Please design the lower cross-tie for the two rear legs of a folding welding table. It keeps the legs parallel when someone pushes the table along its length.

The legs are tubes, 28.6 mm wide and 20.6 mm deep, with centre lines 550 mm apart. Both lean in the same plane, so their rear faces are flush. Measured down the leg from its hinge, each has M6 clearance holes through front and rear at 384 and 452 mm.

The push is 150 N at a height of 930 mm. Assume that the rear legs take half and that this tie alone resists it: 75 × 0.93 = 70 Nm, or 35 Nm at each end.

The whole table is limited to 20 kg, so keep it light. It sits low down among sparks, damp and kicks. One per table, 20,000 a year.

The tie works by holding each leg at two points well apart. With screws 68 mm apart, 35 Nm becomes 35/0.068 = 515 N a screw, and 1.21 mm sheet carries that at 515/(1.21 × 6) = 71 MPa of bearing.

Its web lies on the legs' rear faces, 579 mm long to cover both, and is 84 mm high there. The screw holes leave about 980 mm³, so the bending stress is 36 MPa.

Left flat, sheet this thin would be easily bent by kicks. Between the legs it therefore turns inward, with a 20 mm flange above and a 9 mm lip below. Both stop 1 mm short of the legs and stay within their depth. A panel of 474 x 42 mm, pressed 2 mm out with 45 degree walls, stiffens the flat middle.

The material is DC01, which forms easily. The brace is blanked, then formed in a die, which the yearly 20,000 can pay for, and powder coated.

The part in build123d (millimetres):

```python
"""Rear brace. Origin in the middle of the face that lies on the legs, 418 mm down them from the hinge; z up the legs, flange and lip toward +y, between them."""

from math import radians, tan
from build123d import *

INCH = 25.4
GAUGE_18 = 1.21
M6_HOLE = 6.6
CORNER_R = 3
FRAME_X = 275
LEG_W = INCH * 9 / 8
BRACE_T = GAUGE_18
BRACE_H = 90
BRACE_FLANGE = 20
BRACE_LIP = 9
BRACE_PITCH = 68
PANEL_L, PANEL_H, PANEL_RISE = 474, 42, 2
BETWEEN_LEGS, OVER_LEGS = 2 * FRAME_X - LEG_W - 2, 2 * FRAME_X + LEG_W


def folded(t, *points, inside=None):
    """Section of a sheet along its middle line; the inside radii are one thickness unless given."""
    with BuildSketch() as section:
        with BuildLine():
            FilletPolyline(*points, radius=(inside or t) + t / 2)
        trace(line_width=t)
    return section.sketch


def brace_line(bend):
    """Middle line of a lower brace's section: flange, web, lip."""
    t = BRACE_T
    low, high = (t - BRACE_H) / 2, BRACE_H / 2 - 2 * t + 1.5 * t * tan(radians(bend / 2))
    tip = Vector(-t / 2, high) + Vector(0, BRACE_FLANGE).rotate(Axis.Z, -bend)
    return [(tip.X, tip.Y), (-t / 2, high), (-t / 2, low), (BRACE_LIP - t / 2, low)]


def brace_panel(face):
    """The pressed panel, standing out from a face of the web."""
    with BuildPart() as panel:
        with BuildSketch(Plane.XZ.offset(face)):
            RectangleRounded(PANEL_L + 2 * PANEL_RISE, PANEL_H + 2 * PANEL_RISE, CORNER_R + PANEL_RISE)
        extrude(amount=PANEL_RISE, taper=45)
    return panel.part


bend = 90

t = BRACE_T
with BuildPart() as brace:
    with BuildSketch(Plane.YZ):
        add(folded(t, *brace_line(bend)))
    extrude(amount=BETWEEN_LEGS / 2, both=True)
    with BuildSketch(Plane.XZ):
        RectangleRounded(OVER_LEGS, BRACE_H - 5 * t, CORNER_R)
        with GridLocations(2 * FRAME_X, BRACE_PITCH, 2, 2):
            Circle(M6_HOLE / 2, mode=Mode.SUBTRACT)
    extrude(amount=t)
    add(brace_panel(t))
    add(brace_panel(0), mode=Mode.SUBTRACT)

result = brace.part
```
